- Frame of a bench platform whose table slides on a rail. Datum: middle of the underside; X along the rail, Y back, Z up, mm.
- Rail, 350 x 20, lies at Z 110 on Y 3; M5 at X ±30, ±90, ±150.
- Two end stops on the same level, M5 at (−166, 22) and (55, 33.5); each takes 500 N along X.
- Upright M18 sensor at (−92, 67.5); its cover, M4 at (−146, 30.5) and (−86, 30.5).
- Post against the plane Y 100: M5 screws at X −119, Z 20 and 90; 5 mm studs at X −139, Z 15 and 95.
- Shaft support inside, M5 at (7.5, −11) and (45.5, −11). A measuring arm swings ahead of it, reached from the front.
- Feet, M5, at (±150, ±70).
- 2 kg of goods may lie as far forward as Y −95.
- Footprint under 400 x 230; dry indoor use; 400 a year.

The rail needs a level seat over a space open to the front. One sheet of S235, 2.5 mm thick, gives that with two bends: floor 200 mm deep, wall 110 mm high, flange 107 mm wide. At 400 a year laser and press brake need no tooling.

The flange ends at Y −7, flush with the rail's front edge, so neither overhangs the arm. Rail, stops and support pull on clinch nuts in 6.4 mm holes, because 2.5 mm of sheet holds only three turns of M5. The lightly loaded feet use threads cut straight into the floor. The floor's front corners are cut back 8 mm.

The open side costs stiffness. Goods at Y −95 load the wall with 20 N × 194 mm = 3.9 N m, and its bending alone lowers them by about 0.8 mm. Powder coat protects the steel; the rail seat is masked to stay flat.

CAD program (CadQuery, mm):

```python
"""Body."""

import cadquery as cq

CLEARANCE = {3: 3.4, 4: 4.5, 5: 5.5, 6: 6.6, 18: 18.5}
CLINCH_HOLE = {4: 5.4, 5: 6.4}
BODY_L, BODY_W, BODY_H, BODY_T = 350, 200, 110, 2.5
BEND_R = 2
BODY_CORNER, FLANGE_CORNER = 8, 2
FOOT_H = 13
FEET = [(x, y) for x in (-150, 150) for y in (-70, 70)]
BACK_Y = BODY_W / 2
RAIL_Y = 3
RAIL_W = 20
RAIL_PITCH = 60
RAIL_HOLES = [RAIL_PITCH * (i - 2.5) for i in range(6)]
FLANGE_W = BACK_Y - RAIL_Y + RAIL_W / 2
BLOCK_WAIST = 42
STROKE = 200
BUFFER_D = 16
BUFFER_X, BUFFER_Y = -166, 22
PLATE_T, PASSING_GAP = 5, 1.5  # thickness of the steel finger under the table that strikes the end stops, and the room beside it and the rail's carriage
HOME_BUFFER = (BUFFER_X + BUFFER_D + PLATE_T + STROKE, RAIL_Y + BLOCK_WAIST / 2 + PASSING_GAP + BUFFER_D / 2)
BUFFERS = [(BUFFER_X, BUFFER_Y), HOME_BUFFER]
CLINCH_NUTS = [(x, RAIL_Y) for x in RAIL_HOLES] + BUFFERS
HOOD_X, HOOD_Y = -174, 40
HOOD_SCREWS = [(x, -9.5) for x in (28, 88)]
HOOD_NUTS = [(HOOD_X + x, HOOD_Y + y) for x, y in HOOD_SCREWS]
SENSOR_X = -92
SENSOR_Y = 67.5
SENSOR_D = 18
MODULE = 20
POST_X = -129
SLOT_X = POST_X + MODULE / 2
POST_SCREW_ZS = (33, 103)
WALL_HOLE_ZS = (*POST_SCREW_ZS, 73)
POST_STUD_X, POST_STUD_ZS = POST_X - MODULE / 2, (28, 108)
POST_STUD_D = 5
PIVOT_X = 26.5
SUPPORT_Y, SPARE_HOLES_X = -11, -130
SUPPORT_HOLES = (-19, 19)
SUPPORT_NUTS = [(PIVOT_X + x, SUPPORT_Y) for x in SUPPORT_HOLES]
FLOOR_HOLES = FEET + [(SPARE_HOLES_X + x, SUPPORT_Y) for x in SUPPORT_HOLES]


t = BODY_T
body = (
    cq.Workplane("YZ", origin=(0, BACK_Y, 0))
    .polyline([(0, 0), (-BODY_W, 0), (-BODY_W, t), (-t, t), (-t, BODY_H - t), (-FLANGE_W, BODY_H - t), (-FLANGE_W, BODY_H), (0, BODY_H)])
    .close()
    .extrude(BODY_L / 2, both=True)
)
body = body.faces(">Y").edges("|X").fillet(BEND_R + t)
body = body.edges("|X").filter(lambda e: abs(e.Center().y - (BACK_Y - t)) < 0.01).fillet(BEND_R)
body = body.edges("|Z").filter(lambda e: abs(e.Center().y - (BACK_Y - FLANGE_W)) < 0.01).chamfer(FLANGE_CORNER)
body = body.faces("<Y").edges("|Z").chamfer(BODY_CORNER)

floor_holes = (
    cq.Workplane("XY")
    .pushPoints(FLOOR_HOLES)  # M5 for the feet, and two spare; three turns bear 4 kN, and a foot asks 0.3
    .circle(5 / 2)
    .pushPoints(SUPPORT_NUTS)
    .circle(CLINCH_HOLE[5] / 2)
    .extrude(BODY_T)
)
wall_holes = (
    cq.Workplane("XZ", origin=(0, BACK_Y, 0))
    .pushPoints([(SLOT_X, z - FOOT_H) for z in WALL_HOLE_ZS])
    .circle(CLEARANCE[5] / 2)
    .pushPoints([(POST_STUD_X, z - FOOT_H) for z in POST_STUD_ZS])
    .circle(POST_STUD_D / 2)
    .extrude(BODY_T)
)
flange_holes = (
    cq.Workplane("XY", origin=(0, 0, BODY_H))
    .pushPoints(CLINCH_NUTS)
    .circle(CLINCH_HOLE[5] / 2)
    .pushPoints([(SENSOR_X, SENSOR_Y)])
    .circle(CLEARANCE[SENSOR_D] / 2)
    .pushPoints(HOOD_NUTS)
    .circle(CLINCH_HOLE[4] / 2)
    .extrude(-BODY_T)
)

result = body.cut(floor_holes).cut(wall_holes).cut(flange_holes)
```
